Please design the bearing housing for a wagon axle, 100 a year. Datum: the axle's centre and the bearing's mid-plane, with outward positive.

It holds an outer ring 165 x 54, centred on the mid-plane, and behind that a seal 170 x 12 on a 140 sleeve. A flinger on the sleeve turns at -51. A cover's spigot reaches in to 27.4, held by six M10 screws on a 200 circle. The space ends at 62.7.

Two springs of 100 outside diameter stand on top, 125 above the axle and 66 either side, each on a pin with a 40 shank, 32 deep, and on a hardened shim 100 across and 4 thick. They press with 47 kN each at worst. Steel guide shoes, 250 tall, bolt on at 116 either side, reaching from -7.5 to 56; each has two M16 screws at 70 above and below, 24.3 out. A shoe can push either way along the axle with 6 kN. During assembly a stand must keep the housing from turning. It is hosed down.

A thick ring with a flat top and flat sides is slow to cut from solid, and 100 a year pays for a pattern. So I sand cast it in steel, face down, with 1 degree of draft and 4 mm of stock on front and top.

The body is 96 mm deep, from -48 to 48, which clears the flinger by 3 mm. Above the bearing 42.5 mm of steel is left, and 33.5 beside it. At 94 kN the ring's seat sees 94,000 / (165 x 54) = 11 MPa. The seat is ground to 165 G7. Behind it a 9 mm land separates ring and seal, whose bore opens to the back.

Each side is milled to 116 mm only forward of -7.5. The cast steel left behind stands about 6 mm proud, as a shoulder for the shoe's inward push: 6,000 / (6 x 250) = 4 MPa. Outward, the screws' clamping holds it. The pin holes are 34 mm deep, so a pin seats on its own collar. The springs' rims overhang the top by 2 mm front and back, which the shims bridge: at 47,000 / (3.14 x 100) = 150 N/mm they bend there with 6 x 150 x 2 / 4² = 113 MPa, which is little for hardened steel. A lug 60 mm wide, 30 below the body, gives the stand its grip.

CAD program (CadQuery, mm):

```python
"""Axle box."""

import math
import cadquery as cq

PITCH = {4: 0.7, 8: 1.25, 10: 1.5, 12: 1.75, 16: 2, 20: 2.5}
BOX_HALF = 116
BOX_HIGH = 125
BOX_DEEP = 48
SHOE_BAR, SHOE_FACE = (82.55, 63.5), 56  # the two shoes are separate pieces, since the lathe swings 350 and the box with them is wider
SHOE_BACK, SHOE_MID = SHOE_FACE - SHOE_BAR[1], SHOE_FACE - SHOE_BAR[1] / 2
SHOE_HALF = 186
SHOE_SCREW = 16
SHOE_SCREW_Y = 70
JACK_LUG = (60, 30, 22)
BOX_CAST_HALF = 123
BOX_CORNER = 12
BOX_STOCK = 4
DRAFT = 1
CAST_R = 8
PACK_Y = 66
PIN_SHANK = 40
PIN_DEPTH = 32
BEARING_OD = 165
OUTER_W = 54
OUTER_ABUTMENT = 160
SEAT_RELIEF = (166, 3)
SEAL_OD = 170
SEAL_W = 12
SEAL_Z = SEAL_W - BOX_DEEP
CAP_SCREW = 10
CAP_PCD = 200
EDGE = 1


def run(rise, angle):
    """How far a face that leans by angle moves over that rise."""
    return rise * math.tan(math.radians(angle))


def turned(*points):
    """A round piece from its section, (diameter, z)."""
    return cq.Workplane("XZ").polyline([(d / 2, z) for d, z in points]).close().revolve(360, (0, 0), (0, 1))


def drilled(d, depth, thread, thread_depth):
    """The room of a blind hole that runs down from z = 0, with the drill's point and its thread."""
    return turned((0, 0), (thread, 0), (thread, -thread_depth), (d, -thread_depth), (d, -depth), (0, -depth - run(d / 2, 31)))


def tapped(size, depth):
    return drilled(size - PITCH[size], depth + 3 * PITCH[size], size, depth)


CAP_HOLES = [(CAP_PCD / 2 * math.cos(math.radians(a)), CAP_PCD / 2 * math.sin(math.radians(a))) for a in (0, 45, 135, 180, 225, 315)]  # none at the top, where a head would come too near the frame as the springs give
CAP_THREAD, SHOE_THREAD = 18, 28
SHOE_HOLES = [(way * SHOE_SCREW_Y, SHOE_MID) for way in (-1, 1)]
BOX_SEAT = BEARING_OD + 0.034
SEAT_FLOOR = -OUTER_W / 2
SEAT_END = SEAT_FLOOR + SEAT_RELIEF[1]
BOX_BORE = [
    (BEARING_OD + 2 * EDGE, BOX_DEEP), (BOX_SEAT, BOX_DEEP - 3 * EDGE), (BOX_SEAT, SEAT_END), (SEAT_RELIEF[0], SEAT_END), (SEAT_RELIEF[0], SEAT_FLOOR),
    (OUTER_ABUTMENT, SEAT_FLOOR), (OUTER_ABUTMENT, SEAL_Z), (SEAL_OD, SEAL_Z), (SEAL_OD, 1.5 * EDGE - BOX_DEEP), (SEAL_OD + EDGE, -BOX_DEEP),
]
PIN_HOLE = PIN_DEPTH + 2


def make_axle_box_blank():
    """The casting's outside, with stock on its front, top and sides."""
    width, drop, deep = JACK_LUG
    front = BOX_DEEP + BOX_STOCK
    body = (
        cq.Workplane("XY", origin=(0, BOX_STOCK / 2, front))
        .placeSketch(cq.Sketch().rect(2 * BOX_CAST_HALF, 2 * BOX_HIGH + BOX_STOCK).vertices().fillet(BOX_CORNER))
        .extrude(-2 * BOX_DEEP - BOX_STOCK, taper=DRAFT)
    )
    lug = (
        cq.Workplane("XY", origin=(0, -BOX_HIGH, front))
        .placeSketch(cq.Sketch().rect(width, 2 * drop).vertices().fillet(CAST_R))
        .extrude(-deep - BOX_STOCK, taper=DRAFT)
    )
    return (
        body.union(lug)
        .edges(cq.selectors.BoxSelector((-width / 2, -BOX_HIGH - 1, 0), (width / 2, -BOX_HIGH + 1, BOX_DEEP)))
        .fillet(4)
    )


# the front and the top are machined back to size
machined = (
    cq.Workplane("XY")
    .box(2 * SHOE_HALF, 3 * BOX_HIGH, 3 * BOX_DEEP, centered=(True, False, False))
    .translate((0, -2 * BOX_HIGH, -2 * BOX_DEEP))
)
box = make_axle_box_blank().intersect(machined)

# a rebate each side, whose shoulder takes the shoe's thrust
rebates = (
    cq.Workplane("XY", origin=(0, -BOX_HIGH / 2, SHOE_BACK))
    .pushPoints([(way * (BOX_HALF + SHOE_HALF) / 2, 0) for way in (-1, 1)])
    .rect(SHOE_HALF - BOX_HALF, 3 * BOX_HIGH)
    .extrude(2 * BOX_DEEP)
)
box = box.cut(rebates)
box = box.cut(turned((0, BOX_DEEP), *BOX_BORE, (0, -BOX_DEEP)))

cap_hole = tapped(CAP_SCREW, CAP_THREAD)
for x, y in CAP_HOLES:
    box = box.cut(cap_hole.translate((x, y, BOX_DEEP)))

shoe_hole = tapped(SHOE_SCREW, SHOE_THREAD)
pin_hole = turned(
    (0, 0), (PIN_SHANK + 2 * EDGE, 0), (PIN_SHANK, -EDGE), (PIN_SHANK, -PIN_HOLE), (0, -PIN_HOLE)
).rotate((0, 0, 0), (1, 0, 0), -90)
for way in (-1, 1):
    side_hole = shoe_hole.rotate((0, 0, 0), (0, 1, 0), way * 90)
    for y, z in SHOE_HOLES:
        box = box.cut(side_hole.translate((way * BOX_HALF, y, z)))
    box = box.cut(pin_hole.translate((way * PACK_Y, BOX_HIGH, 0)))

result = box
```
